- At the foot of a lift, this part turns back a 75 mm wide toothed belt, its 2.5 mm teeth inward.
- The drive pulley, 2 m above it, is 112.8 mm across its teeth; both belt strands must hang parallel within 0.2 degrees.
- It runs on two sealed 6204 bearings (20 × 47 × 14 mm) on a fixed 20 mm pin.
- The fork is 88.9 mm wide inside. About 3 mm of shims stand between each inner ring and the fork.
- A bolt head in the fork lies 63.6 mm from the pin's axis; the part must clear it.
- Load: about 3 kN from belt tension, at up to 64 rpm, in cardboard dust.
- The belt must not wander off.
- Ten a year.

The tread takes the drive pulley's 112.8 mm diameter. The belt's teeth ride on top of it, which still leaves the strands parallel within 0.15 degrees. The tread is plain: the belt only has to turn round here, not drive. Flanges 3 mm thick and 122 mm across keep it in place, with 0.8 mm of play on each side of the 75 mm belt. They clear the bolt head by 2.6 mm.

The roller is turned from 6061-T6 bar and left bare. Only the tips of the belt's teeth touch the tread, over about half its area, so the pressure there is about 3,000 / (75 × 112.8 × 0.5) = 0.7 MPa, which is still very little for this alloy.

Each end has a bearing seat 14 mm deep, bored to 46.985 mm. The outer rings turn with the roller under a fixed load, so they need this press fit to stop them creeping. Between the seats the bore narrows to 41 mm and leaves a 3 mm shoulder for each ring. The overall width of 82.6 mm leaves 0.3 mm in the fork after two 3 mm shim packs.

The part in CadQuery (millimetres):

```python
"""Idler roller."""

import cadquery as cq

LEAD_IN = 0.5
PULLEY_D = 112.8
IDLER_W = 82.6
IDLER_FLANGE_D = 122
IDLER_FLANGE = 3
IDLER_BORE = 41
BALL_BEARING, BEARING_SEAT = (20, 47, 14), 46.985  # 6204, in an N7 seat

seat, depth, rim, tread = BEARING_SEAT / 2, BALL_BEARING[2], IDLER_FLANGE_D / 2, PULLEY_D / 2
end = [(IDLER_BORE / 2, depth), (seat, depth), (seat, LEAD_IN), (seat + LEAD_IN, 0), (rim - LEAD_IN, 0), (rim, LEAD_IN), (rim, IDLER_FLANGE),
       (tread, IDLER_FLANGE)]

result = (
    cq.Workplane("XZ")
    .polyline([*end, *[(r, IDLER_W - z) for r, z in reversed(end)]])
    .close()
    .revolve(360, (0, 0, 0), (0, 1, 0))
)
```
